This is the middle housing of a servo motor: it holds the stator against 23 N m and sheds its heat, about 70 W of copper loss cold, with the metal reaching 110 °C. Measured from its front end, the 116.2 mm steel core lies from 28 to 118 mm; end housings with 115.92 mm spigots, up to 6 mm long, close it at 0 and 191 mm, held by four M6 screws in front (65 mm radius, at 60° and quarter turns) and four M5 behind (x 55, y -30 and quarter turns). On top, 64 mm above the axis and 166 mm back, sits a 43 x 38 mm connector foot with M3 screws on a 27 mm square and a 20 mm lead grommet; an M4 earth screw enters from the rear at 51.5 mm radius, 45°, 177 mm back, beside a 90 mm brake, and all must stay inside a 130 mm square, 20,000 times a year.

Fins, screw lands and a connector seat can all run the full length, so I extrude the section in 6063-T6, saw it and bore it. Each side has 2.5 mm fins at 7.5 mm pitch, merged into solid lands where the end screws go and into a 45 mm flat on top.

The bore is 116 mm, 0.2 mm under the core, and the frame is shrunk on hot. At 110 °C, 0.08 mm of that remains; on a 4 mm wall it presses the core with about 3 MPa, far more than 23 N m needs. Behind the core the bore steps to 114 mm, and that shoulder sets its depth.

The earth screw needs metal inside the bore. An extruded rib provides it, turned away except for 33 mm, so the core can enter. Its tip stays at 47 mm radius, 2 mm clear of the brake. The connector's threads are blind, so they open no path for water.

The model, in CadQuery:

```python
"""Frame, built about z with y up: its front end is at z = 0 and its rear end at z = -191.

Sizes that end in _AT are stations from the motor's mounting face, 12 mm in front of the frame, and are negative toward the rear.
"""

import math
import cadquery as cq

LEAD_IN = 0.5
PITCH = {3: 0.5, 4: 0.7, 5: 0.8, 6: 1}
RUN_OUT = 3  # pitches of drilled hole under a thread
FLANGE_T = 12
FRONT_BOLT, FRONT_BOLT_R, FRONT_BOLT_ANGLE = 6, 65, 60
REGISTER_D = 116
FRAME_L, BODY_D, BODY_W = 191, 124, 128
FINS, FIN_PITCH, FIN_T, FIN_FILLET = 11, 7.5, 2.5, 0.8
SHALLOW_GROOVE = 2.5  # over the screw land of each arm
FRAME_BORE, REGISTER_L, FRAME_LEAD_IN = 114, 8, 1
FRAME_THREAD_L, LEAD_HOLE = 14, 20
PEDESTAL_THREAD_L = 5.3  # blind, as the holes lie outside the pedestal's O-ring
EARTH_SCREW = 4
EARTH_R = 51.5
EARTH_ANGLE = 45
EARTH_THREAD_L = 9
EARTH_RIB_W, EARTH_AT, EARTH_RIB_AT, RIB_RELIEF_D = 9, -189, -156, 113.4  # an extruded rib, turned away except between these stations
FRAME_AT = -FLANGE_T
REAR_BOLT, REAR_BOLT_XY = 5, (55, -30)
SHELL_18 = (28.6, 35, 27, 25)
SHELL_SCREW = 3
POWER_AT = -178
SHEETS = 180
SHEET_T = 0.5
CORE_AT = -40
CORE_L = SHEETS * SHEET_T
CORE_END_AT = CORE_AT - CORE_L


def polar(r, angle):
    return r * math.cos(math.radians(angle)), r * math.sin(math.radians(angle))


def circle_of(r, count, first=0):
    return [polar(r, first + 360 * k / count) for k in range(count)]


def swung(point, angle):
    return polar(math.hypot(*point), math.degrees(math.atan2(point[1], point[0])) + angle)


def lean(length, angle):
    return length * math.tan(math.radians(angle))


FRONT_BOLTS = circle_of(FRONT_BOLT_R, 4, FRONT_BOLT_ANGLE)
REAR_BOLTS = [swung(REAR_BOLT_XY, 90 * k) for k in range(4)]
EARTH = polar(EARTH_R, EARTH_ANGLE)


def square_of(spacing):
    return [(x * spacing / 2, y * spacing / 2) for x, y in ((1, 1), (-1, 1), (-1, -1), (1, -1))]


def turned(points):
    """Corners as (radius, z), revolved about z."""
    return cq.Workplane("XZ").polyline(points).close().revolve(360, (0, 0, 0), (0, 1, 0))


def drill_depth(size, thread_l):
    return thread_l + RUN_OUT * PITCH[size]


def tapped_hole(size, thread_l):
    """A blind tapped hole from z = 0 downward."""
    core, depth = (size - PITCH[size]) / 2, drill_depth(size, thread_l)
    return turned([(0, 0), (size / 2, 0), (size / 2, -thread_l), (core, -thread_l), (core, -depth), (0, -depth - lean(core, 31))])


FRAME_SEAT_PATH = [(REGISTER_D / 2 + LEAD_IN, 0), (REGISTER_D / 2, -FRAME_LEAD_IN), (REGISTER_D / 2, CORE_END_AT - FRAME_AT)]
FRAME_REGISTER_PATH = [(REGISTER_D / 2 + LEAD_IN, -FRAME_L), (REGISTER_D / 2, FRAME_LEAD_IN - FRAME_L), (REGISTER_D / 2, REGISTER_L - FRAME_L),
                       (RIB_RELIEF_D / 2, REGISTER_L - FRAME_L), (RIB_RELIEF_D / 2, EARTH_AT - FRAME_AT)]
RIB_RELIEF_PATH = [(RIB_RELIEF_D / 2, EARTH_RIB_AT - FRAME_AT), (RIB_RELIEF_D / 2, CORE_END_AT - FRAME_AT + 1)]


def extrusion():
    body = (
        cq.Workplane("XY")
        .circle(BODY_D / 2)
        .extrude(-FRAME_L)
        .union(cq.Workplane("XY").rarray(1, FIN_PITCH, 1, FINS).rect(BODY_W, FIN_T).extrude(-FRAME_L))
        .union(cq.Workplane("XY").rarray(FIN_PITCH, 1, FINS, 1).rect(FIN_T, BODY_W).extrude(-FRAME_L))
    )
    # screw lands
    land_l = BODY_W / 2 - SHALLOW_GROOVE
    land = cq.Workplane("XY").moveTo(land_l / 2, REAR_BOLT_XY[1]).rect(land_l, 2 * FIN_PITCH).extrude(-FRAME_L)
    for k in range(4):
        body = body.union(land.rotate((0, 0, 0), (0, 0, 1), 90 * k))
    # flat for pedestal and plate
    body = body.union(cq.Workplane("XY").moveTo(0, BODY_W / 4).rect(6 * FIN_PITCH, BODY_W / 2).extrude(-FRAME_L))
    body = body.edges("|Z").fillet(FIN_FILLET)
    body = body.cut(cq.Workplane("XY").circle(FRAME_BORE / 2).extrude(-FRAME_L))
    # rib for the earth screw
    half_w = EARTH_RIB_W / 2
    rib = (
        cq.Workplane("XY")
        .moveTo(REGISTER_D / 2, -half_w)
        .lineTo(EARTH_R, -half_w)
        .threePointArc((EARTH_R - half_w, 0), (EARTH_R, half_w))
        .lineTo(REGISTER_D / 2, half_w)
        .close()
        .extrude(-FRAME_L)
        .rotate((0, 0, 0), (0, 0, 1), EARTH_ANGLE)
    )
    root_x = math.sqrt((FRAME_BORE / 2) ** 2 - half_w**2)
    left, right = [
        cq.selectors.NearestToPointSelector((*swung((root_x, y), EARTH_ANGLE), -FRAME_L / 2)) for y in (half_w, -half_w)
    ]
    return body.union(rib).edges(left + right).fillet(FIN_FILLET)


front_hole = tapped_hole(FRONT_BOLT, FRAME_THREAD_L)
rear_hole = tapped_hole(REAR_BOLT, FRAME_THREAD_L).rotate((0, 0, 0), (1, 0, 0), 180)
earth_hole = tapped_hole(EARTH_SCREW, EARTH_THREAD_L).rotate((0, 0, 0), (1, 0, 0), 180)
pedestal_hole = tapped_hole(SHELL_SCREW, PEDESTAL_THREAD_L).rotate((0, 0, 0), (1, 0, 0), -90)
seat = (0, BODY_W / 2, POWER_AT - FRAME_AT)

frame = extrusion()
for path in (FRAME_SEAT_PATH, FRAME_REGISTER_PATH, RIB_RELIEF_PATH):
    frame = frame.cut(turned([*path, (0, path[-1][1]), (0, path[0][1])]))
for x, y in FRONT_BOLTS:
    frame = frame.cut(front_hole.translate((x, y, 0)))
for x, y in REAR_BOLTS:
    frame = frame.cut(rear_hole.translate((x, y, -FRAME_L)))
frame = frame.cut(earth_hole.translate((*EARTH, EARTH_AT - FRAME_AT)))
for x, z in square_of(SHELL_18[2]):
    frame = frame.cut(pedestal_hole.translate((x, seat[1], seat[2] + z)))
frame = frame.cut(cq.Workplane("ZX", origin=seat).circle(LEAD_HOLE / 2).extrude(-BODY_W / 4))

result = frame
```
